A glass tube 20 mm across, turning at up to 250 rpm in a rotary evaporator, has a ground bead 21.6 mm across by which it must be clamped lengthwise, and this part passes the clamping force from a screwed retainer to that bead. Measured from the bead's flask-side edge toward the flask, the steel sleeve round the tube, of 23.4 mm bore, ends at 11 mm, and the retainer's flat seat, with a 22.2 mm hole, stands at 14 mm inside a 28 x 1 thread; the bead's flank falls 0.8 mm in radius over its last 0.2 mm. The retainer is tightened with 1.5 N m, about 260 N at a friction of 0.2; the part has to go over the bead by hand, come off again before the glass is autoclaved, and stand traces of acetone and ethanol, and 1,000 are needed each year.

The part must pass a bead wider than its own bore and then hold it. A slit ring does both: it springs open over the bead, and inside the sleeve it cannot open.

I turn it from acetal, which is springy and does not scratch glass, and cut one 2 mm slit. Opening the 20.06 mm bore to 21.6 mm strains the ring by about 1%, which acetal stands repeatedly. The bore flares to 21.8 mm at the flask's end to lead the bead in.

Outside it is 23.34 mm, 0.06 mm under the sleeve's bore. That is far less than the 1.54 mm it would need to let the bead go.

The inner end has a short cone that matches the bead's flank. There 260 N over about 50 mm² is 5 MPa. At the other end a 25 mm flange, 2 mm thick, widens the face under the retainer from 0.6 to 1.4 mm. It stands 1 mm clear of the sleeve, so all the force reaches the bead.

CAD program (CadQuery, mm):

```python
"""Split bush. Springs over the vapour tube's bead. In the sleeve it cannot open, and the retainer clamps the bead through it. z runs toward the flask, and the bead's flask-side edge is at z = 47."""

import cadquery as cq

GLAND_D = 23.4
BUSH_D = GLAND_D - 0.06
BUSH_BORE = 20.06
BEAD_Z, BEAD_W, BEAD_H, SPLIT_FLANGE_R, SPLIT_GAP = 43, 4, 0.8, 12.5, 2
RETAINER_SEAT = 61
TUBE_R = 10

SPLIT_Z = BEAD_Z + BEAD_W - BEAD_H / 4
SPLIT_OUT = [(BUSH_D / 2 - 0.4, SPLIT_Z), (BUSH_D / 2, SPLIT_Z + 0.6), (BUSH_D / 2, RETAINER_SEAT - 2), (SPLIT_FLANGE_R, RETAINER_SEAT - 2), (SPLIT_FLANGE_R, RETAINER_SEAT)]
SPLIT_IN = [(BUSH_BORE / 2 + BEAD_H, SPLIT_Z), (BUSH_BORE / 2, BEAD_Z + BEAD_W), (BUSH_BORE / 2, RETAINER_SEAT - 2), (TUBE_R + BEAD_H + 0.1, RETAINER_SEAT)]

split = (
    cq.Workplane("XY", origin=(TUBE_R, 0, SPLIT_Z))
    .box(TUBE_R, SPLIT_GAP, RETAINER_SEAT - SPLIT_Z, centered=(True, True, False))
)

bush = (
    cq.Workplane("XZ")
    .polyline(SPLIT_OUT + SPLIT_IN[::-1])
    .close()
    .revolve(360, (0, 0, 0), (0, 1, 0))
    .cut(split)
)

result = bush
```
